A robot vacuum's roller is a plastic tube that the owner lifts out to cut off hair. This piece closes its driven end and takes the torque from the gearbox.

Datum: the roller's axis at its outer end face, z into the tube.

- Tube: ABS, 20 outside, 16 inside, beginning at z 2.
- Driver: a cross of two ribs, 7.4 across and 2.4 thick at the root, tapering 8° a side. It reaches from z −0.2 to z 4.3.
- The roller is tipped about 11° to come off the driver, and must find it again without looking.
- Torque 0.06 N m, 0.25 at peak, at 1,300 rpm.
- Room: the chamber's end wall is 1 mm outside the end face; its radius is 21.5.
- 200,000 a year, joined to the tube for good.

Tube and plug are both ABS, so adhesive joins them well. The peak torque puts 0.25/0.008 = 31 N on some 350 mm² of spigot, about 0.1 MPa. No key or pin is needed.

The spigot is 15.95 mm across. Its first 2.8 mm are straight and centre the plug; the rest narrows by 2° to lead in and leave room for the adhesive. A 24 mm flange, 2 mm thick, stops it against the tube's end.

The socket is a cross, 2.9 mm wide, which gives the driver's ribs 0.5 mm of play. It is about 12 mm across for a driver of 7.4 mm, and it is 7 mm deep where 4.3 mm are used. That spare room lets the roller tip off and on.

Between the arms the plug would be solid, so four 2 mm holes core it from the inner end. They keep the corners from sinking and pulling the spigot out of round.

The model, in FreeCAD:

```python
"""Drive plug."""

import math

import FreeCAD as App
import Part
from FreeCAD import Vector

WALL = 2
DRAFT, CONE = 0.6, 1.2  # on walls, and on bosses and cores
CORE_D = 20
DOG = (7.4, 2.4)


def block(width, length, height, draft=DRAFT):
    """A drafted pocket centred on z, full size at level 0 and narrowing upwards."""
    x, y = width / 2, length / 2
    inset = height * math.tan(math.radians(draft))
    # a wedge narrows along y, so it is stood up along z
    wedge = Part.makeWedge(-x, 0, -y, -y + inset, -x + inset,
                           x, height, y, y - inset, x - inset)
    wedge.rotate(Vector(0, 0, 0), Vector(1, 0, 0), 90)
    return wedge


def post(d, z0, z1, draft=CONE, at=(0, 0)):
    """A drafted boss, pin or bore, d across at level z0."""
    base, axis, length = Vector(at[0], at[1], z0), Vector(0, 0, z1 - z0), abs(z1 - z0)
    if not draft:
        return Part.makeCylinder(d / 2, length, base, axis)
    tip = d / 2 - length * math.tan(math.radians(draft))
    return Part.makeCone(d / 2, tip, length, base, axis)


PLUG_FLANGE = 24

spigot = CORE_D - 2 * WALL - 0.05
plug = post(PLUG_FLANGE, 0, WALL, 0).multiFuse([
    post(spigot, WALL, WALL + 2.8, 0),
    post(spigot, WALL + 2.8, WALL + 7, 2),
]).removeSplitter()

for angle in (0, 90):
    slot = block(spigot - 4, DOG[1] + 0.5, 7)
    slot.rotate(Vector(0, 0, 0), Vector(0, 0, 1), angle)
    plug = plug.cut(slot)

for angle in (45, 135, 225, 315):
    a = math.radians(angle)
    plug = plug.cut(post(2, WALL + 7, 3, at=(5 * math.cos(a), 5 * math.sin(a))))

result = plug.removeSplitter()
Part.show(result)
```
